Power and signal leads up to 5 mm thick leave the open ends of a sawn aluminium tube and bend away at once. The airframe vibrates all the time, and a bare edge would cut their insulation. Design the piece that protects them.

The tube is 20 x 40 mm outside with 1 mm corners, and 14 x 34 mm inside. The nearest neighbour, the rim of the rubber grommet in a lead window, begins 1.5 mm beyond the sawn end. The first dowel across the tube has its axis 10 mm inside the end and is 10 mm thick. Keep an opening of at least 11 x 31 mm for the bundle. The piece carries no load but the leads' rubbing, and it must stay in place in rain and heat up to 40 °C. One machine has four such ends, so 120 are needed a year.

The leads need a smooth, insulating mouth, so I print it in PA12. At 120 a year a mould would not pay for so small a piece.

A stem of 13.8 x 33.8 mm enters the tube with 0.1 mm of play a side, which leaves room for glue. It is 4 mm deep and so stops 1 mm short of the dowel. Its wall is only 1 mm, because every millimetre comes off the opening, which is 11.8 x 31.8 mm.

A flange of 20 x 40 mm covers the sawn face. It is 1.5 mm thick, which takes up all the room before the grommet: the two just touch, and the soft rim gives way if the flange comes out a little thick. Its inner edge is rounded by 1.2 mm, so a lead that bends over it lies on a curve.

The part in FreeCAD (millimetres):

```python
"""Beam liner. Lines a beam's sawn end."""

import FreeCAD as App
import Part
from FreeCAD import Vector

BEAM = (20, 40)
BEAM_WALL = 3
BEAM_LINER = (4, 1.5)


def block(xs, ys, zs, r):
    box = Part.makeBox(xs[1] - xs[0], ys[1] - ys[0], zs[1] - zs[0], Vector(xs[0], ys[0], zs[0]))
    uprights = [e for e in box.Edges if abs(e.CenterOfMass.z - sum(zs) / 2) < 1e-6]
    return box.makeFillet(r, uprights)


def about(size, centre=0):
    return centre - size / 2, centre + size / 2


(depth, t), (w, h) = BEAM_LINER, (size - 2 * BEAM_WALL - 0.2 for size in BEAM)
liner = block(about(w), about(h), (-depth, 0), r=1)
liner = liner.fuse(block(*map(about, BEAM), (0, t), r=2)).removeSplitter()
liner = liner.cut(block(about(w - 2), about(h - 2), (-depth, t), r=2))

# The opening's rim on the top face
rim = [
    e for e in liner.Edges
    if abs(e.CenterOfMass.z - t) < 1e-6
    and abs(e.CenterOfMass.x) < w / 2
    and abs(e.CenterOfMass.y) < h / 2
]
liner = liner.makeFillet(1.2, rim)

result = liner
Part.show(result)
```
